Design the base of a hand-cranked pressing machine of 5.5 kg that stands on a table; 3,000 a year.

Datum: the base's centre at table level, x to the right, y to the rear.
- The frame's foot, 33 × 68.5 mm, stands at x 73, y 7, 19 mm above the table. Two M8 × 20 bolts come up into it at x 73, y −11 and y 21, and need 12 mm of thread in the foot.
- A clamp swivel turns in a 12 mm hole at x 75, y −42, on a 24 mm seat, also 19 mm up. It needs 8 mm of metal there and 5 mm below for its riveted end. It presses down with up to 1,250 N.
- The clamp arm passes 39 mm out from the swivel's axis, to the front or the right.
- The machine's head reaches 111 mm to the left.

Our foundry's flasks part on a flat plane only.

The base has to be steady, flat-seated and cheap, so it is a grey iron sand casting, open below, with black enamel. It measures 224 × 148 mm. That covers the head's reach to the left, and puts the edges 37 and 32 mm from the swivel's axis, inside the clamp arm.

The top is 18 mm high with a wall of about 4.5 mm. A coved skirt runs down to the rim, and the hollow's sides slope with it. The flask parts flat along the rim, and a shallow core forms the hollow.

Only the two seats stand proud. They are faced to 19 mm in one pass, so the rest stays as cast. Bosses below the three holes are spot-faced 20 mm wide at 11 mm above the table. This leaves the 8 mm that the bolts and the swivel need, and keeps bolt heads and the riveted end clear of the table.

CAD program (FreeCAD, mm):

```python
"""Base."""

import math

import FreeCAD as App
import Part
from FreeCAD import Vector

DRAFT = 1.5
STOCK = 2
BASE_X, BASE_Y, BASE_LENGTH, BASE_WIDTH, BASE_HEIGHT, SEAT_Z = 14, 17, 224, 148, 18, 19
SKIRT = [(0, 0), (0.2, 3.5, 1.2), (12, 7, 16), (17.5, BASE_HEIGHT, 1.5)]  # inward from the edge, and up
HOLLOW = [(11, 0), (24, 13.5)]
BOLT_Y = (6, 38)
BOLT_HOLE = 9
SPOT_Z = 11
SPOT_D = 20
UPRIGHT_X = 87
FOOT_FRONT = -10.5
FOOT_REAR = 58
FOOT_WIDTH = 33
SWIVEL_X = 89
SWIVEL_Y = -25
SWIVEL_D = 26
SWIVEL_HOLE = 12
BASE_HOLES = [*[((UPRIGHT_X - BASE_X, y - BASE_Y), BOLT_HOLE) for y in BOLT_Y], ((SWIVEL_X - BASE_X, SWIVEL_Y - BASE_Y), SWIVEL_HOLE)]


def both_sides(half):
    return [*half, *[(-c[0], *c[1:]) for c in half[::-1] if c[0]]]


def outline(corners, z=0):
    points = [Vector(c[0], c[1], z) for c in corners]
    pieces = []  # start, end and arc of each corner
    for i, c in enumerate(corners):
        p = points[i]
        if len(c) > 2:
            r = c[2]
            a = (points[i - 1] - p).normalize()
            b = (points[(i + 1) % len(points)] - p).normalize()
            half = a.getAngle(b) / 2
            start = p + a * (r / math.tan(half))
            end = p + b * (r / math.tan(half))
            middle = p + (a + b).normalize() * (r / math.sin(half) - r)
            pieces.append((start, end, Part.Arc(start, middle, end).toShape()))
        else:
            pieces.append((p, p, None))
    edges = []
    for i, (start, _, arc) in enumerate(pieces):
        edges.append(Part.LineSegment(pieces[i - 1][1], start).toShape())
        if arc:
            edges.append(arc)
    return Part.Wire(edges)


def rounded_rectangle(x, y, length, width, radius, z):
    signs = [(1, -1), (1, 1), (-1, 1), (-1, -1)]
    return outline([(x + i * length / 2, y + j * width / 2, radius) for i, j in signs], z)


def base_casting():
    front, side = [
        Part.Face(outline(both_sides([(size / 2 - c[0], *c[1:]) for c in SKIRT]), -BASE_LENGTH))
        .extrude(Vector(0, 0, 2 * BASE_LENGTH))
        .rotated(Vector(0, 0, 0), Vector(1, 0, 0), 90)
        for size in (BASE_LENGTH, BASE_WIDTH)
    ]
    side = side.rotated(Vector(0, 0, 0), Vector(0, 0, 1), 90)
    base = front.common(side)

    sections = [
        rounded_rectangle(0, 0, BASE_LENGTH - 2 * inset, BASE_WIDTH - 2 * inset, 6, z)
        for inset, z in HOLLOW
    ]
    hollow = Part.makeLoft(sections, True)
    top = max(hollow.Faces, key=lambda f: f.CenterOfMass.z)
    hollow = hollow.makeFillet(4, top.Edges)
    base = base.cut(hollow)

    # seats of frame and swivel
    seat_height = SEAT_Z - BASE_HEIGHT + 1
    narrowing = seat_height * math.tan(math.radians(DRAFT))
    foot = Part.makeLoft(
        [
            rounded_rectangle(
                UPRIGHT_X - BASE_X,
                (FOOT_FRONT + FOOT_REAR) / 2 - BASE_Y,
                FOOT_WIDTH - 2 * inset,
                FOOT_REAR - FOOT_FRONT - 2 * inset,
                2 - inset,
                z,
            )
            for inset, z in ((0, BASE_HEIGHT - 1), (narrowing, SEAT_Z))
        ],
        True,
        True,
    )
    swivel_r = SWIVEL_D / 2 - 1
    swivel = Part.makeCone(swivel_r, swivel_r - narrowing, seat_height, Vector(*BASE_HOLES[-1][0], BASE_HEIGHT - 1))
    base = base.fuse(foot).fuse(swivel)

    for at, _ in BASE_HOLES:  # bosses
        boss = Part.makeCone(SPOT_D / 2 - 3, SPOT_D / 2 + 4, 6, Vector(*at, SPOT_Z - STOCK))
        base = base.fuse(boss)
    return base.removeSplitter()


base = base_casting()
for at, d in BASE_HOLES:
    hole = Part.makeCylinder(d / 2, SEAT_Z + 1, Vector(*at, 0))
    spot = Part.makeCylinder(SPOT_D / 2, SPOT_Z, Vector(*at, 0))
    base = base.cut(hole).cut(spot)

result = base.removeSplitter()
Part.show(result)
```
